A 100 W servo motor, 50,000 a year, needs its housing with mounting flange; stations run rearward from the flange face, centred on the shaft. The 38 mm square flange takes four M3 screws on a 45 mm circle, driven from behind; inside go a front bracket (34.97 mm spigot, 34.3 mm O-ring land, back at 8.3 mm, three M2.5 on radius 14.3 mm), its 22.2 mm bearing retainer, 2 mm thick with three 7.4 mm ears on radius 12 mm midway between those screws, joined to its disc by 1 mm fillets, a 35.06 mm stator shrunk in from 16.3 to 53.3 mm against 0.95 N m, and at 65 mm a rear bracket with 34.97 mm spigot, O-ring and four M3 on the 45 mm circle. On top, 19 mm above the axis, a power connector at 53.7 mm has two M2.5 22.2 mm apart and leads entering at 59.25 mm; all joints are IP67.

The round bore in a square outside, with pockets on several sides, suits a die casting in A380 at 50,000 a year; only seats, faces and holes are machined. The 35 mm bore leaves 1.5 mm of wall at the middle of each side.

Coves of 3.3 mm radius behind the flange give the M3 heads and their key room. They stop at 49.3 mm, so solid lugs remain for the rear screws. These pass 8 mm of clearance before the thread, which puts the pull deep in the lug.

A ledge from 8.3 to 11.7 mm takes the front screws. Its 23 mm hole clears the retainer's disc by 0.4 mm all round, and three bays receive the ears with 0.15 mm to spare and clock the bracket. The six corners where the bays meet the hole are rounded to 0.5 mm, which leaves 0.15 mm to the fillets at the ears' roots too; sharp corners would come within 0.02 mm of them, and ordinary tolerances would jam the bracket. Ramps 1 mm long lead both O-rings into their bores.

A tapered window passes the leads. The connector's threads are blind, so no water gets past them; about 0.57 mm of metal remains there, the thinnest place.

The part in CadQuery (millimetres):

```python
"""Frame. z runs to the rear from the flange face, on the shaft's axis; y points up. Sizes that end in _X are stations along z."""

import math
import cadquery as cq

SQUARE = 38
FLANGE_T = 6
FLANGE_R = 2.5
FLANGE_CHAMFER = 0.4
BOLT_CIRCLE = 45
BOLT_HOLE = 3.4  # ISO 273 medium, for M3
BOLT_AT = BOLT_CIRCLE / 2 * math.cos(math.radians(45))
FRAME_L = 65
FRAME_R = 3
BAND_X = 63  # the band at the rear end
BAND_STEP, BAND_DRAFT = 0.1, 1.5
COVE_R = 3.3  # room for the mounting screws and their key
COVE_RISE = 0.2
COVE_END_X = 49.3
COVE_DRAFT = 3
COVE_BLEND, LUG_BLEND = 0.4, 0.5
COVE_RUNOUT = 0.0001  # the coves' blends leave the sides at a slight angle
SEAT_DRAFT = 1  # of the flange's back, under the heads of the mounting screws
GROOVE_W = 2
GROOVE_DEEP = 2
GROOVE_AT = 10
GROOVE_END_X = 60
GROOVE_DRAFT = 7
BORE = 35  # H6
FRONT_ROOM = 34  # round the front coil ends
LEDGE_HOLE = 23
LEDGE_END_X = 11.7
SEALING_BORE, SEALING_BORE_X = 34.4, 5.4  # the front O-ring passes the mouth freely, and meets a ramp inside
RAMP_L = 1  # under 20 degrees, before each O-ring's bore
REAR_MOUTH = 35.7
WINDOW_L = 2.4  # for the phase leads
WINDOW_W = 12.4
WINDOW_R = 0.8
WINDOW_DRAFT = 5
LUG_HOLE_L = 8  # leads the bracket screws to their thread
EDGE = 0.3  # lead-ins and broken edges
FRONT_SCREW_R = 14.3
FRONT_SCREW_ANGLES = (90, 210, 330)
FRONT_BEARING = (8, 19, 6, 11.5)  # 698: bore, outside, width, over the inner ring
FRONT_BEARING_X = 2.5
RETAINER_X = FRONT_BEARING_X + FRONT_BEARING[2]
BEARING_NIP = 0.2  # the outer ring, up to 0.12 under width, always stands proud, so the retainer clamps it
LEDGE_X = RETAINER_X - BEARING_NIP
RETAINER_T = 2
RETAINER_SCREW_R = 12
RETAINER_SCREW_ANGLES = [a + 60 for a in FRONT_SCREW_ANGLES]
EAR_D = 7.4
BAY_D, BAY_DEEP = EAR_D + 0.3, RETAINER_T + 2 * BEARING_NIP  # in the ledge: the ears enter them and clock the bracket
BAY_BLEND = 0.5  # where the bays meet the ledge's hole: clears the fillets at the ears' roots
SHEET_T = 0.5
SHEETS = 74
STACK_L = SHEETS * SHEET_T
STACK_X = 16.3
STACK_END_X = STACK_X + STACK_L
STAR_BOARD_T = 1
STAR_BOARD_X = STACK_END_X + 4.5
LEAD_D = 0.9
LEAD_X = STAR_BOARD_X + STAR_BOARD_T + LEAD_D / 2  # and the middle of the frame's window
TAP_DRILL = {2: 1.6, 2.5: 2.05, 3: 2.5}
REAR_THREAD = 3
POWER_X = 53.7
POWER_SCREW_AT = 11.1
POWER_THREAD_L, POWER_DRILL_L = 3.3, 4  # blind, so that no water passes the gasket by


def slope(degrees):
    return math.tan(math.radians(degrees))


def polar(radius, angle):
    return radius * math.cos(math.radians(angle)), radius * math.sin(math.radians(angle))


def four(x, y):
    return [(x, y), (-x, y), (-x, -y), (x, -y)]


def rounded(width, height, radius):
    return cq.Sketch().rect(width, height).vertices().fillet(radius)


def all_corners(part):
    """The part of the upper right corner, in all four corners."""
    return part.mirror("XZ", union=True).mirror("YZ", union=True)


def on_rim(edge):
    """Whether an edge of a lug's underside is an outside corner."""
    x, y = abs(edge.Center().x), abs(edge.Center().y)
    return max(x, y) > SQUARE / 2 - 0.01 or min(x, y) > BOLT_AT


def corner_notch():
    """The square notch between the flange and the lug in the upper right corner."""
    root, far = BOLT_AT - COVE_R, SQUARE / 2 + 1
    return (
        cq.Workplane("XZ", origin=(0, root - 1, 0))
        .polyline([(x, FLANGE_T + (BOLT_AT - x) * slope(SEAT_DRAFT)) for x in (root - 1, far)]
                  + [(x, COVE_END_X + (x - root) * slope(COVE_DRAFT)) for x in (far, root - 1)])
        .close()
        .extrude(-(far - root + 1))
    )


def corner_wall():
    """The upper right quarter of the frame between flange and lugs, with the cove's wall; the cove opens toward the side."""
    centre, half, far = (BOLT_AT, BOLT_AT + COVE_RISE), SQUARE / 2, SQUARE / 2 + 1
    foot = (centre[0] - COVE_R * math.sin(math.radians(COVE_DRAFT)), centre[1] - COVE_R * math.cos(math.radians(COVE_DRAFT)))
    over = half + COVE_RUNOUT
    wall = (
        cq.Sketch()
        .push([(over / 2, over / 2)])
        .rect(over, over)
        .reset()
        .push([centre])
        .circle(COVE_R, mode="s")
        .reset()
        .polygon([foot, (far, foot[1] - (far - foot[0]) * slope(COVE_DRAFT)), (far, far), (centre[0], far), centre, foot], mode="s")
        .vertices()
        .filter(lambda v: min(v.X, v.Y) > 1 and max(v.X, v.Y) > half - 0.01)
        .fillet(COVE_BLEND)
        .reset()
        .push([(half / 2, half / 2)])
        .rect(half, half, mode="i")
        .reset()
    )
    return cq.Workplane(origin=(0, 0, FLANGE_T / 2)).placeSketch(wall).extrude(COVE_END_X)


def frame_body():
    """The frame's outside, with the window for the leads."""
    grooves = (
        cq.Workplane("YZ", origin=(-SQUARE / 2, 0, 0))
        .pushPoints([(up * GROOVE_AT, (FLANGE_T + GROOVE_END_X) / 2) for up in (1, -1)])
        .rect(GROOVE_W, GROOVE_END_X - FLANGE_T)
        .extrude(GROOVE_DEEP, taper=GROOVE_DRAFT)
    )
    window = (
        cq.Workplane("XZ", origin=(0, SQUARE / 2, LEAD_X))
        .placeSketch(rounded(WINDOW_W, WINDOW_L, WINDOW_R))
        .extrude(3.2, taper=WINDOW_DRAFT)
    )
    return (
        cq.Workplane()
        .placeSketch(rounded(SQUARE, SQUARE, FLANGE_R))
        .extrude(FLANGE_T)
        .faces(">Z").workplane()
        .placeSketch(rounded(SQUARE, SQUARE, FRAME_R))
        .extrude(BAND_X - FLANGE_T)
        .faces(">Z").workplane()
        .placeSketch(rounded(SQUARE - 2 * BAND_STEP, SQUARE - 2 * BAND_STEP, FRAME_R - BAND_STEP))
        .extrude(FRAME_L - BAND_X, taper=BAND_DRAFT)
        .cut(all_corners(corner_notch()))
        .faces("%PLANE")
        .filter(lambda f: COVE_END_X < f.Center().z < COVE_END_X + 1)
        .edges()
        .filter(on_rim)
        .fillet(LUG_BLEND)
        .union(all_corners(corner_wall()))
        .cut(grooves)
        .cut(grooves.rotate((0, 0, 0), (0, 0, 1), 180))
        .cut(window)
    )


RETAINER_SCREWS = [polar(RETAINER_SCREW_R, a) for a in RETAINER_SCREW_ANGLES]


def at_bay_mouth(edge):
    """Whether an upright edge is where a bay meets the ledge's hole."""
    x, y = edge.Center().x, edge.Center().y
    return (abs(math.hypot(x, y) - LEDGE_HOLE / 2) < 0.01
            and min(math.dist((x, y), place) for place in RETAINER_SCREWS) < BAY_D / 2 + 0.01)


r, sealing, drill = BORE / 2, SEALING_BORE / 2, TAP_DRILL[2.5] / 2

bore = (
    cq.Workplane("XZ")
    .polyline([(0, 0), (r + EDGE / 2, 0), (r, EDGE), (r, SEALING_BORE_X - RAMP_L), (sealing, SEALING_BORE_X), (sealing, LEDGE_X),
               (LEDGE_HOLE / 2, LEDGE_X), (LEDGE_HOLE / 2, LEDGE_END_X), (FRONT_ROOM / 2, LEDGE_END_X), (FRONT_ROOM / 2, STACK_X),
               (r, STACK_X), (r, FRAME_L - RAMP_L), (REAR_MOUTH / 2, FRAME_L), (0, FRAME_L)])
    .close()
    .revolve(360, (0, 0, 0), (0, 1, 0))
)

ledge = cq.Workplane(origin=(0, 0, LEDGE_X))
opening = (
    ledge.circle(LEDGE_HOLE / 2)
    .extrude(BAY_DEEP)
    .union(ledge.pushPoints(RETAINER_SCREWS).circle(BAY_D / 2).extrude(BAY_DEEP))
    .edges("|Z")
    .filter(at_bay_mouth)
    .fillet(BAY_BLEND)
)
bay_edge = cq.Solid.makeCone(BAY_D / 2 + EDGE, BAY_D / 2 - EDGE, 2 * EDGE)
bay_edges = ledge.pushPoints(RETAINER_SCREWS).eachpoint(lambda loc: bay_edge.moved(loc))
front_threads = (
    ledge.pushPoints([polar(FRONT_SCREW_R, a) for a in FRONT_SCREW_ANGLES])
    .circle(2.5 / 2)  # M2.5
    .extrude(LEDGE_END_X - LEDGE_X)
)

bolts = four(BOLT_AT, BOLT_AT)
bolt_holes = cq.Workplane().pushPoints(bolts).circle(BOLT_HOLE / 2).extrude(FLANGE_T + 1)
rear = cq.Workplane(origin=(0, 0, FRAME_L))
rear_threads = rear.pushPoints(bolts).circle(REAR_THREAD / 2).extrude(-(FRAME_L - COVE_END_X + 1))  # M3
lug_holes = rear.pushPoints(bolts).circle(BOLT_HOLE / 2).extrude(-LUG_HOLE_L)

power_holes = (
    cq.Workplane(origin=(POWER_SCREW_AT, SQUARE / 2, POWER_X))
    .polyline([(0, 0), (2.5 / 2, 0), (2.5 / 2, -POWER_THREAD_L),  # M2.5
               (drill, -POWER_THREAD_L), (drill, -POWER_DRILL_L), (0, -POWER_DRILL_L - drill / slope(59))])
    .close()
    .revolve(360, (0, 0, 0), (0, 1, 0))
)
power_holes = power_holes.union(power_holes.translate((-2 * POWER_SCREW_AT, 0, 0)))

result = (
    frame_body()
    .faces("<Z").edges().chamfer(FLANGE_CHAMFER)
    .cut(bore)
    .cut(opening)
    .cut(bay_edges)
    .cut(bolt_holes)
    .cut(rear_threads)
    .cut(lug_holes)
    .cut(front_threads)
    .cut(power_holes)
)
```
